A turning cradle holds 1,000 kg out in front of a round fixture plate. A hollow welded neck joins that plate to a wide fork. Design the neck's upper wall.

Datums: the fixture plate's front face and the turning axis.

- At the face, the wall's lower surface meets the plate 100 mm above the axis.
- At the fork, 260 mm ahead, it meets the fork 235 mm below the axis.
- Two upright side walls, 8 mm thick, support it. Their outer faces stand 221 mm either side of centre at the plate and 412 mm at the fork.
- The load causes a horizontal pull of 34 kN at the plate. It becomes a push when the cradle is upside down, about 60 times a shift.
- One per vehicle, 20 a year.

The wall runs straight between two lines, so a flat trapezium does the job: laser-cut S355, welded in, with no bend. It is 424 mm long on the slope, 442 mm wide at the fixture plate and 820 mm at the fork.

It lies on the edges of the side walls instead of fitting between them. Its width then need not match a gap, and small errors in the side walls do not matter.

The slope raises the 34 kN horizontal pull to 34 / 0.613 = 55 kN along the plate. At the narrow end 442 × 8 mm carries it at 16 MPa. That is low, as it should be for welds whose load reverses at every half turn. The 8 mm thickness also matches the side walls, which suits the weld. There are no holes to interrupt the stressed sheet.

CAD program (CadQuery, mm):

```python
"""Neck top, drawn lying flat: y = 0 is its edge at the fork, y runs up the slope to the fixture plate, and z = 0 is its lower surface.
ROOT_TOP and ARM_TOP are heights above the floor, with the turning axis at 1060."""

from math import hypot
import cadquery as cq

WEB = 8
THICK = 30
RING_H = 46
RING_SEAT = 2
RING_STEP = 10
DISC_SEAT = RING_SEAT - RING_H - RING_STEP
DISC_BACK = DISC_SEAT + RING_SEAT
DISC_FRONT = DISC_BACK - THICK
ROOT_HALF = 211
ROOT_TOP = 1160
FORK_Y = -350
ARM_OUT = 410
ARM_TOP = 825
FORK_BACK = FORK_Y + WEB

NECK_RUN = DISC_FRONT - FORK_BACK
NECK_LENGTH = hypot(NECK_RUN, ROOT_TOP - ARM_TOP)

result = (
    cq.Workplane("XY")
    .polyline([
        (ARM_OUT, 0),
        (ROOT_HALF + 10, NECK_LENGTH),
        (-ROOT_HALF - 10, NECK_LENGTH),
        (-ARM_OUT, 0),
    ])
    .close()
    .extrude(WEB)
)
```
